- The tube of a double-acting oil cylinder that closes a saw's vise.
- Piston: 63 mm, 28 mm long, stroke 205 mm. At the end of its forward stroke it must stay 3 mm off the end block's recess floor. Its seal measures 64.4 mm when free.
- End blocks: one at each end, with a recess of 73.1 mm diameter and 3 mm depth. The tube stands on the recess floors.
- Each joint is sealed by an O-ring of 69 mm bore and 2 mm cord, squeezed by a quarter.
- Four 10 mm tie rods pull the blocks together. They stand on a 64 mm square about the axis.
- Pressure: 20 bar.
- Coolant and chips outside, 400 a year.

The stroke fixes the length: 205 + 28 + 3 = 236 mm between the recess floors.

Cold-drawn S355 tube comes close to size, so only the ends are turned and the bore is honed for the seal. At 73 mm outside and 63 mm inside the wall is 5 mm. The hoop stress is 2 x 63 / (2 x 5) = 12.6 MPa, so stiffness and the end joint matter more than strength. The outside clears the tie rods by 3.8 mm.

Both ends are alike, and the tube cannot be fitted the wrong way round. Each outer corner is turned down to 67.8 mm over 1.5 mm. There the 2 mm cord is trapped against the recess and squeezed by a quarter. Inside, a lead-in opens the bore by 0.7 mm a side over 2 mm, to 64.4 mm, just what the free seal needs.

The outside is painted, except for the last 3 mm at each end: the recess leaves only 0.05 mm a side there, which paint would fill. These ends, with the O-rings' seats, and the bore stay bare.

The part in FreeCAD (millimetres):

```python
"""Vise barrel."""

import FreeCAD as App
import Part
from FreeCAD import Vector

RING_SEAT = 1.5
VISE_STROKE = 205
RAM_BORE = 63
RAM_OD = 73
RAM_RECESS = 3
RAM_PISTON = 28
RAM_BARREL = VISE_STROKE + RAM_PISTON + RAM_RECESS


def turned(points):
    """An outline in (radius, z), revolved about z."""
    corners = [Vector(radius, 0, z) for radius, z in points]
    face = Part.Face(Part.makePolygon(corners + corners[:1]))
    return face.revolve(Vector(0, 0, 0), Vector(0, 0, 1), 360)


bore, r = RAM_BORE / 2, RAM_OD / 2
end = [(bore, 2), (bore + 0.7, 0), (r - 2.6, 0), (r - 2.6, RING_SEAT), (r, RING_SEAT)]  # lead-in and the O-ring's rebate
part = turned(end + [(radius, RAM_BARREL - z) for radius, z in reversed(end)])

result = part
Part.show(result)
```
